Robot arm links meet at round seams held by radial screws. A removable cover keeps dew, drizzle and latex out of each seam and its screws.

- The neck beside the seam is 116 mm across. On some necks a rounding of 4 mm radius rises at two places, from 8.5 mm along; on another a flat is milled from 10.5 mm along. The part on the other side may be 120 mm, and the cover should not stand noticeably above it.
- Eight screw heads, 9 mm across, lie just below the neck's surface in countersinks 9.6 mm across. Their centres are 5.5 mm from the seam line.
- There may be a 1 mm gap at the seam, and one side may turn. The cover stays with the neck and may reach at most 0.5 mm into the gap.
- It must come off and go back by hand, without tools or adhesive.
- Outdoor use, at night and in sun.
- 100 a year, with no money for a mould.

A plain elastic ring does this without a fastener. EPDM stands sun and water, and rings sawn from tube need no mould.

The free bore is 111.5 mm and the free outside 115.7 mm. On the 116 mm neck it stretches by 4%, or 4.5 mm. A stretch of 1%, or 1.2 mm, would be too little: the bore of a rubber tube this size can be 1 mm out, and warming by 40 °C in the sun takes another 0.6 mm. Of the 4.5 mm, these two leave 2.9 mm, enough to hold it while a hand can still roll it off. The wall is 2.1 mm, which brings the outside to about 120 mm, level with the larger neighbour.

On the neck it is 10.5 mm long. The 4% of stretch shortens it by 2%, or 0.2 mm, so it is sawn 10.7 mm long. Set 0.5 mm past the seam line, it then ends 10 mm along the neck. That covers the screw heads, but the rims of their countersinks reach 10.3 mm, so a sliver of each stays open. Its seal against spray needs a test.

The slivers are 0.3 mm wide and, left empty, would let water in to the screws. At two places between the screws, the ring's last 1.5 mm already lie on the neck's rounding, which lifts its edge by 0.3 mm; the rubber gives that much. A longer ring would climb higher or hang over the flat, so the countersinks are filled flush with silicone grease each time before the ring goes on. Where the seam has its 1 mm gap, 0.5 mm of it stays open too, so the ring doesn't shut the seam there: the joint's designer is asked to have the spigot that the screws hold inside the neck put in with flange sealant all round. None may reach the side that turns, which has its own lip seal.

CAD program (FreeCAD, mm):

```python
"""Large band."""

import FreeCAD as App
import Part
from FreeCAD import Vector

LARGE = dict(d=120, port=116, band=10.7)


def sleeve(bore, outside, z0, z1):
    foot = Vector(0, 0, z0)
    tube = Part.makeCylinder(outside / 2, z1 - z0, foot)
    return tube.cut(Part.makeCylinder(bore / 2, z1 - z0, foot))


def band(m):
    """Stretched over the screws of a seam; drawn at its free bore. Its end at z = 0 stands 0.5 past the seam line, and z runs along the neck."""
    bore = round(m["port"] / 1.04, 1)  # 4% of stretch outlasts the tube's tolerance and the sun's warmth
    return sleeve(bore, bore + m["d"] - m["port"] + 0.2, 0, m["band"])  # the wall thins a little on the neck


result = band(LARGE)
Part.show(result)
```
